Between the piston of an electric cylinder and a fixed steel key there is a sliding block, which passes on up to 21 N m while it travels 200 mm at 100 mm/s. It sits in a piston pocket 18 mm wide and 30 mm long with 3.5 mm corner radii, whose floor is 21.5 mm above the cylinder's axis; the key is 9.94 mm wide, its underside is 24.3 mm above the axis, and the barrel's bore has a radius of 31.5 mm. With the rod in, grease arrives through a hole in the key 7 mm behind the pocket's middle, and 400 blocks are needed a year.

Sliding on steel with occasional grease calls for phosphor bronze, milled from flat bar. The block is 17.96 x 29.96 mm and simply lies in its pocket, where the key holds it down.

It is 8 mm high, so its top is 29.5 mm above the axis. At its outer edges, 9 mm off centre, the bore is 30.2 mm up, which leaves 0.7 mm. The groove is 10 mm wide and leaves a 2.5 mm web, whose top is 0.3 mm below the key. The flanks touch the key over 5.2 mm of height.

Two grease grooves, 3 mm wide, cross the floor and run up both flanks, 7 mm either side of the middle. One meets the hole in the key whichever way round the block is fitted. They leave 24 mm of bearing length: 21 N m at 26.9 mm is 780 N, or 6.3 MPa.

The part in CadQuery (millimetres):

```python
"""Guide block. With the rod in, the last key screw's hole opens into one of its grease grooves, which feed both flanks.

The origin is the middle of its underside, which lies on the pocket's floor, 21.5 mm above the cylinder's axis; x points to the rear and z up.
"""

import cadquery as cq

STROKE = 200
SPARE = 5
SLIP = 0.04  # play of the block in its pocket, off its length and its width
BREAK = 0.4
KEY_SCREW_FIRST = 37
KEY_SCREW_STEP = 50
KEY_SCREW_COUNT = 5
FLANGE_T = 25
BUSH_L = 20
BUSH_AT = 1
FRONT_BUFFER_T = 8
ROD_SEAT_L = 6
SHOE_W = 18
SHOE_L = 30
SHOE_H = 8
SHOE_R = 3.5
SHOE_AT = 12
SHOE_WEB = 2.5
GREASE_W, GREASE_L, GREASE_DEEP = 3, 13, 0.5
KEY_W = 10
BARREL_X = FLANGE_T
WELL_AT = BUSH_AT + BUSH_L
PISTON_X = WELL_AT + FRONT_BUFFER_T + SPARE + STROKE - ROD_SEAT_L
SHOE_X = PISTON_X + SHOE_AT + SHOE_L / 2
KEY_SCREWS_AT = [KEY_SCREW_FIRST + k * KEY_SCREW_STEP for k in range(KEY_SCREW_COUNT)]
GREASE_AT = BARREL_X + KEY_SCREWS_AT[-1] - SHOE_X

block = (
    cq.Workplane("XY")
    .rect(SHOE_L - SLIP, SHOE_W - SLIP)
    .extrude(SHOE_H)
    .edges("|Z")
    .fillet(SHOE_R)
    .faces("<Z")
    .edges()
    .chamfer(BREAK)
)
keyway = cq.Workplane("XY", origin=(0, 0, SHOE_WEB)).box(SHOE_L, KEY_W, SHOE_H, centered=(True, True, False))
grooves = (
    cq.Workplane("XY", origin=(0, 0, SHOE_WEB - GREASE_DEEP))
    .pushPoints([(GREASE_AT, 0), (-GREASE_AT, 0)])
    .slot2D(GREASE_L, GREASE_W, 90)
    .extrude(SHOE_H)
)

result = block.cut(keyway).cut(grooves)
```
